Line and neutral of a C20 plug each need one of these, 400,000 a year, to carry 10 A from the outlet's spring to a 14 AWG core with 2.08 mm² of copper. Measured from the mouth of the plug's shroud, the blade is 6 x 2 mm in section with its tip at 5 mm; it goes in from behind through a plastic floor between 19.5 and 22 mm, in a seat of 6.2 x 2.05 mm, and the core is bared from 26 to 31 mm. The outlet pushes or pulls on it with about 20 N, hard plastic is later moulded behind the floor, and the blade must stay put and straight until then.

Carrying current and sliding in a spring ask for solid, plated metal: 2 mm brass C260, blanked, coined, annealed at the tail, formed and nickel plated last.

The tip tapers over 1.5 mm to 4.2 x 0.7 mm on all four sides, so it finds the outlet's spring. The blade passes the seat freely, but its root is 6.3 mm wide and bites by 0.1 mm, which holds it for moulding. A shoulder 7.8 mm wide and 2 mm long stops on the floor's back. At 20 N it bears on 3 mm², or 7 MPa; pushed the other way, it rests on the plastic behind.

Behind the shoulder the tail is coined from nearly full thickness to 0.6 mm over a 2 mm ramp and formed to an open channel. Thinning by 70 % leaves C260 only a few per cent of stretch, and the outside of the crimp's curl needs 0.3 / 0.69, or 43 %, so the tail is annealed between coining and forming; otherwise the wings crack. A low neck lets the wings of the 3.6 mm barrel curl into the strands as a B. The neck's 3.4 mm² of brass, at 28 % of copper's conductivity, carries 10 A at about 10 A/mm² of copper equivalent.

CAD program (FreeCAD, mm):

```python
"""Live blade."""

import FreeCAD as App
import Part
from FreeCAD import Vector

STRIP_T, FLOOR_W, FLOOR_Y, CHANNEL_R, NECK_H = 0.6, 0.6, -3, 1.2, 0.2
CRIMP_Z = (19.4, 23)
CRIMP_FLOOR, CRADLE_R, CRIMP_SEAM, CRIMP_DIVE = 1.4, 1, 0.04, 0.4  # the shut crimp, along the strip's middle
CHANNEL_X = FLOOR_W / 2 + CHANNEL_R  # inside of the side walls
WALL_Y = FLOOR_Y + CHANNEL_R  # where the side walls begin
CURL_R = (CRIMP_FLOOR + 2 * CRADLE_R - STRIP_T - CRIMP_SEAM) / 4
RECESS_L = 19.5
BLADE_W = 6
BLADE_T = 2
LIVE_TIP = 5
TIP_W, TIP_T, BEVEL_L = 4.2, 0.7, 1.5  # the lead-in, on all four sides
ROOT_W, ROOT_LEAD, SHOULDER_W, SHOULDER_END, BLADE_R = 6.3, 0.8, 7.8, 24, 0.5
RAMP_L, BLADE_CRIMP_Z = 2, 26.8  # the coined tail thins over the ramp
BARREL = (0, STRIP_T - FLOOR_Y - BLADE_T / 2, BLADE_CRIMP_Z - CRIMP_Z[0])  # its floor is flush with one face of the blade
FLOOR_Z = 22  # back of the floor that carries the blades

X, Y, Z = Vector(1, 0, 0), Vector(0, 1, 0), Vector(0, 0, 1)


def prism(points, direction):
    """The closed polygon through the points, extruded."""
    return Part.Face(Part.makePolygon(points + points[:1])).extrude(direction)


def channel(grow, start, length):
    """The room in the tail's round-bottomed channel, grown by so much, from z = start."""
    r = CHANNEL_R + grow
    x = FLOOR_W / 2
    edges = [
        Part.makeCircle(r, Vector(-x, WALL_Y, start), Z, 180, 270),
        Part.makeLine(Vector(-x, WALL_Y - r, start), Vector(x, WALL_Y - r, start)),
        Part.makeCircle(r, Vector(x, WALL_Y, start), Z, 270, 360),
        Part.makeLine(Vector(x + r, WALL_Y, start), Vector(-x - r, WALL_Y, start)),
    ]
    return Part.Face(Part.Wire(edges)).extrude(Z * length)


def u_section(height, start, length):
    """The strip bent to a channel, with side walls of that height."""
    walls = [
        Part.makeBox(STRIP_T, height, length, Vector(x, WALL_Y, start))
        for x in (-CHANNEL_X - STRIP_T, CHANNEL_X)
    ]
    return channel(STRIP_T, start, length).cut(channel(0, start, length)).multiFuse(walls)


def shut_crimp(start, length):
    """The B of the shut crimp."""
    t = STRIP_T / 2
    y = FLOOR_Y - t
    curl_y = y + CRADLE_R
    side_x = CRIMP_FLOOR / 2 + CRADLE_R
    dive_x = side_x - 2 * CURL_R
    cradle = Vector(CRIMP_FLOOR / 2, curl_y, start)
    curl = Vector(side_x - CURL_R, curl_y, start)
    dive = Part.makePolygon([
        Vector(dive_x - t, curl_y, start),
        Vector(dive_x - t, curl_y - CRIMP_DIVE, start),
        Vector(dive_x + t, curl_y - CRIMP_DIVE, start),
        Vector(dive_x + t, curl_y, start),
    ])
    floor = Part.makePolygon([
        Vector(CRIMP_FLOOR / 2, y + t, start),
        Vector(0, y + t, start),
        Vector(0, y - t, start),
        Vector(CRIMP_FLOOR / 2, y - t, start),
    ])
    edges = [
        Part.makeCircle(CRADLE_R + t, cradle, Z, 270, 360),  # cradle
        Part.makeCircle(CURL_R + t, curl, Z, 0, 180),  # curl
        *dive.Edges,
        Part.makeCircle(CURL_R - t, curl, Z, 0, 180),
        Part.makeCircle(CRADLE_R - t, cradle, Z, 270, 360),
        *floor.Edges,
    ]
    side = Part.Face(Part.Wire(edges)).extrude(Z * length)
    return side.fuse(side.mirror(Vector(0, 0, 0), X))


def crimp_tail(start):
    """A low neck from z = start, and behind it the shut barrel; its serrations are left out"""
    neck = u_section(NECK_H, start, CRIMP_Z[0] - start)
    return neck.fuse(shut_crimp(CRIMP_Z[0], CRIMP_Z[1] - CRIMP_Z[0])).removeSplitter()


def blade_outline(tip):
    """One side of a blade, as x and z: tip, blade, root and shoulder."""
    return [(TIP_W / 2, tip), (BLADE_W / 2, tip + BEVEL_L), (BLADE_W / 2, RECESS_L), (ROOT_W / 2, RECESS_L + ROOT_LEAD),
            (ROOT_W / 2, FLOOR_Z), (SHOULDER_W / 2, FLOOR_Z), (SHOULDER_W / 2, SHOULDER_END)]


tip = LIVE_TIP

_, rise, shift = BARREL
ramp_y = rise + WALL_Y
above_ramp = prism(
    [
        Vector(-2 * CHANNEL_X, ramp_y, SHOULDER_END),
        Vector(-2 * CHANNEL_X, ramp_y, SHOULDER_END + RAMP_L),
        Vector(-2 * CHANNEL_X, ramp_y - CHANNEL_R, SHOULDER_END + RAMP_L),
    ],
    X * (4 * CHANNEL_X),
)
ramp = channel(STRIP_T, SHOULDER_END, RAMP_L).translated(Vector(0, rise, 0)).cut(above_ramp)

half = blade_outline(tip)
outline = half + [(-x, z) for x, z in reversed(half)]
blade = prism([Vector(x, -BLADE_T / 2, z) for x, z in outline], Y * BLADE_T)
corners = [
    e for e in blade.Edges
    if e.BoundBox.ZMin > SHOULDER_END - 0.01 and e.BoundBox.XLength < 0.01
]
blade = blade.makeFillet(BLADE_R, corners)
# the lead-in on both wide faces
lead_in = prism(
    [
        Vector(-BLADE_W, TIP_T / 2, tip),
        Vector(-BLADE_W, BLADE_T / 2, tip),
        Vector(-BLADE_W, BLADE_T / 2, tip + BEVEL_L),
    ],
    X * (2 * BLADE_W),
)
blade = blade.cut(lead_in).cut(lead_in.mirror(Vector(0, 0, 0), Y))
tail = crimp_tail(SHOULDER_END - shift).translated(Vector(*BARREL))

result = blade.fuse(ramp).fuse(tail).removeSplitter()
Part.show(result)
```
